Two ears of upright 2.28 mm S355 sheet, each 56 mm wide and leaning 39° forward, are the tops of a welded hull's sides and carry a camera mast. This part keeps one ear from folding when somebody pushes the mast sideways: 100 N per ear, 416 mm above the hull floor. Heights from the floor's upper face are 124.5 mm to the top of the deck, which can be slotted, and 210 mm to the ear's edge in the part's plane. At the deck the ear's front edge is only 2 mm ahead of that plane. The mast's M8 bolts are 141.5 mm high, 20 mm behind that plane, and 195.5 mm high, 24 mm ahead of it; their heads are on the inside and need a spanner. A removable cover begins 47 mm inboard of the sheet. The hull is outdoors and coated after welding. Yearly need: 600.

At the deck the push gives 100 × 0.292 = 29 N·m. Bare sheet 56 × 2.28 would reach 602 MPa, so the ear needs depth, not a slightly thicker gauge.

A flat rib of 1.9 mm S355, standing square to the sheet, gives it. With 30 mm of depth the section works at about 62 MPa. At the deck it is an angle, not a T, because the leaning ear ends 2 mm ahead of the rib there; the figure takes 56 mm of sheet and lets the angle bend askew. The rib runs from the floor up through the deck and is welded to both and to the side, so the moment goes into two levels of the hull and not into the side sheet alone.

The full depth continues 20 mm above the deck. From there the edge slopes in to 8 mm at the top, where little moment is left and the upper bolt needs room. The top ends 206.5 mm above the floor, just under the ear's edge. It is a plain laser-cut blank without bends, coated with the hull.

CAD program (CadQuery, mm):

```python
"""Ear rib. X runs inward from the hull's side and Y up; the floor's upper face lies at Y = 207.52."""

import cadquery as cq

THIN = 1.52
WEB = 1.9
FLOOR_Z = 206
DECK_Z = 332
FLOOR_TOP = FLOOR_Z + THIN
EAR_RIB_W = 30
EAR_RIB_TOP = 414


rib = (
    cq.Workplane("XY")
    .polyline([(0, FLOOR_TOP), (EAR_RIB_W, FLOOR_TOP), (EAR_RIB_W, DECK_Z + 20), (8, EAR_RIB_TOP), (0, EAR_RIB_TOP)])
    .close()
    .extrude(WEB)
    .edges("|Z").edges(">Y").edges(">X")
    .fillet(3)
)

result = rib
```
